- Parks six read-write heads beside three disks and keeps them apart.
- Datum: arm pivot, x along the parked arm, heights from the middle disk's plane, positive toward the floor. The arm swings toward -y to reach the disks.
- Disk planes: -2.6, 0, 2.6. Disk axis at (24.4,-32.0), radius 32.5 mm.
- Each head's suspension ends in a steel lift tab at x 41, 0.26 mm high. It flies 0.68 mm from its disk's plane and presses with about 13 mN when lifted.
- Tabs of neighbouring disks pass back to back.
- Parked tabs must rest in a stable place. At assembly they arrive from +y.
- Housing: an M2 boss at (38,11.5), height 0.2; a 1.5 mm hole, 1.3 mm deep, at (42.15,2.2) in the floor, height 4.4.
- Cover: its flat rim is at height -3.2; over the ramp it bulges away.
- Clean air, 5 to 55 °C.
- 2,000,000 a year.

Steel tabs slide here at every park, so the surface must be slippery and shed little. Acetal does that, and injection moulding makes all three tracks at once.

Each track is a wedge in line with a disk. Its nose is 0.6 mm thick and passes between tabs flying 1.36 mm apart. A slope of 17° lifts them to a crest 0.96 mm from the disk's plane, and they drop into a detent at 0.85 mm. Between neighbouring crests 0.68 mm remains for two tabs, 0.52 mm together. The far side slopes down again, so tabs can enter from +y.

The wedges stand 1 mm out from a 1.1 mm back wall at 41.3 mm radius, 0.3 mm beyond the tabs. Their noses clear the disk edge by about 0.45 mm.

A 1.45 mm peg and a 1.5 mm thick screw foot locate the part. The foot's hole is 3.4 mm, for a metal bush that takes the screw's force off the acetal.

The part in CadQuery (millimetres):

```python
"""Ramp. Three wedges, one in line with each disk, hold the lift tabs apart in a detent. They stand on a back wall beyond the tabs' tips,
which a peg and a screw set in the base.
The origin is on the arm pivot's axis and z points toward the floor. The middle disk's plane is at z 5.2, so z is the brief's height plus 5.2."""

from math import cos, radians, sin
import cadquery as cq

SEAT = 2
FLOOR = 9.6
DISK_PITCH = 2.6
DISKS = [2.6 + k * DISK_PITCH for k in range(3)]  # middle planes
TAB_R = 41
RAMP_SCREW, RAMP_Z, RAMP_FOOT, BUSH_D = (38, 11.5), 5.4, 1.5, 3.4
RAMP_R, RAMP_WALL, RAMP_PEG, PEG_D, PEG_DEPTH = TAB_R + 0.3, 1.1, (42.15, 2.2), 1.5, 1.3
RAMP_TRACK = [(-3.1, 0.3), (-2.6, 0.62), (-1.5, 0.96), (-1.1, 0.96), (-0.6, 0.85), (0.6, 0.85), (1.1, 0.96), (2.6, 0.3)]  # nose, crest, detent, rear lead-in


def polar(r, angle):
    return r * cos(radians(angle)), r * sin(radians(angle))


def sector(r0, r1, a0, a1, corner):
    return (
        cq.Sketch()
        .arc((0, 0), r1, a0, a1 - a0)
        .segment(polar(r1, a1), polar(r0, a1))
        .arc((0, 0), r0, a1, a0 - a1)
        .segment(polar(r0, a0), polar(r1, a0))
        .assemble()
        .vertices()
        .fillet(corner)
        .reset()
    )


def drafted(z0, z1, angle):
    """The wall and its peg boss, as prisms that narrow from z0 to z1."""
    wall = (
        cq.Workplane("XY", origin=(0, 0, z0))
        .placeSketch(sector(RAMP_R, RAMP_R + RAMP_WALL, -4.8, 13, 0.3))
        .extrude(z1 - z0, taper=angle)
    )
    boss = cq.Workplane("XY", origin=(*RAMP_PEG, z0)).circle(0.85).extrude(z1 - z0, taper=angle)
    return wall.union(boss)


ramp = drafted(RAMP_Z, SEAT + 0.1, 0.6).union(drafted(RAMP_Z, FLOOR - 0.3, 0.6))

peg = (
    cq.Workplane("XZ", origin=(*RAMP_PEG, FLOOR))
    .polyline([
        (0, -0.3),
        ((PEG_D - 0.05) / 2, -0.3),
        ((PEG_D - 0.05) / 2, PEG_DEPTH - 0.6),
        ((PEG_D - 0.45) / 2, PEG_DEPTH - 0.3),
        (0, PEG_DEPTH - 0.3),
    ])
    .close()
    .revolve(360, (0, 0, 0), (0, 1, 0))
)
ramp = ramp.union(peg)

for z in DISKS:
    wedge = (
        cq.Workplane("YZ", origin=(RAMP_R - 1, 0, z))
        .polyline([(y, -h) for y, h in RAMP_TRACK] + RAMP_TRACK[::-1])
        .close()
        .extrude(1.3)
    )
    ramp = ramp.union(wedge)

foot = (
    cq.Workplane("XY", origin=(0, 0, RAMP_Z - RAMP_FOOT))
    .polyline([polar(RAMP_R + 0.1, 12.3), polar(RAMP_R + 1, 12.3), polar(RAMP_R + 0.9, 16.8), polar(RAMP_R - 2.6, 14.5)])
    .close()
    .extrude(RAMP_FOOT)
)
screw_eye = cq.Workplane("XY", origin=(*RAMP_SCREW, RAMP_Z - RAMP_FOOT)).circle(2.6).extrude(RAMP_FOOT)
bush = cq.Workplane("XY", origin=(*RAMP_SCREW, RAMP_Z - RAMP_FOOT)).circle(BUSH_D / 2).extrude(RAMP_FOOT)

result = ramp.union(foot.union(screw_eye).cut(bush))
```
